Each drive wheel of a restaurant robot has a fixed 16 mm axle with two flats, 13 mm apart, which lies in a slot under an aluminium bracket; the part wanted closes that slot from below and keeps the axle from turning. From the axle's axis, the lower flat lies 6.5 mm down and the bracket's jaws end 6 mm down; the jaws are 42 mm long along the axle and 48 mm across, with four M6 threads 22 mm apart along it and 32 mm across, which take 4 N m of tightening. The motor's peak torque is 18 N m and should be held three times over, the part moves up and down through a floor opening 56 mm wide across the axle, mop water splashes it, and the year's need is 800.

Four M6 screws at 4 N m pull with about 4 / (0.2 × 0.006) = 3.3 kN each, 13.3 kN in all. The flat is 9.3 mm wide, so the axle can only turn by prising the clamp down at 4.7 mm from its middle. That takes at least 62 N m, 3.4 times the peak.

This works only if the plate presses on the axle and not on the jaws. They stop 0.5 mm short of the flat, so a plain flat plate is enough.

The screws sit 11.3 mm outside the flat's edges and bend the plate there with 6.7 kN × 11.3 mm = 75 N m. At 42 mm wide and 10 mm thick that is 108 MPa, well inside S235's 235 MPa. A 6 mm plate would see 300 MPa and yield.

At 50 mm across it covers the jaws and clears the floor opening by 3 mm a side. It is laser cut, drilled to 6.6 mm, tumbled and zinc plated against the water.

The part in OpenSCAD (millimetres):

```openscad
// Axle clamp. X runs along the axle from the robot's middle, and y = 0 lies under the axle's axis. The underside is z = 0; the top, z = 10, presses on the lower flat, 6.5 below that axis.

$fn = 96;

CLEAR_6 = 6.6;  // clearance hole, ISO 273 medium
BRACKET_X = [108, 150];
CLAMP_W = 48;
CLAMP_T = 10;
CLAMP_SCREWS = [for (x = [118, 140], y = [-16, 16]) [x, y]];
CORNER_R = 3;
eps = 0.01;

module rounded_rectangle(size, r) {
    offset(r = r)
        square([size.x - 2 * r, size.y - 2 * r], center = true);
}

module holes(points, diameter, depth) {
    for (p = points)
        translate([p.x, p.y, -eps])
            cylinder(d = diameter, h = depth + 2 * eps);
}

module clamp() {
    difference() {
        translate([(BRACKET_X[0] + BRACKET_X[1]) / 2, 0, 0])
            linear_extrude(height = CLAMP_T)
                rounded_rectangle([BRACKET_X[1] - BRACKET_X[0], CLAMP_W + 2], CORNER_R);
        holes(CLAMP_SCREWS, CLEAR_6, CLAMP_T);
    }
}

clamp();
```
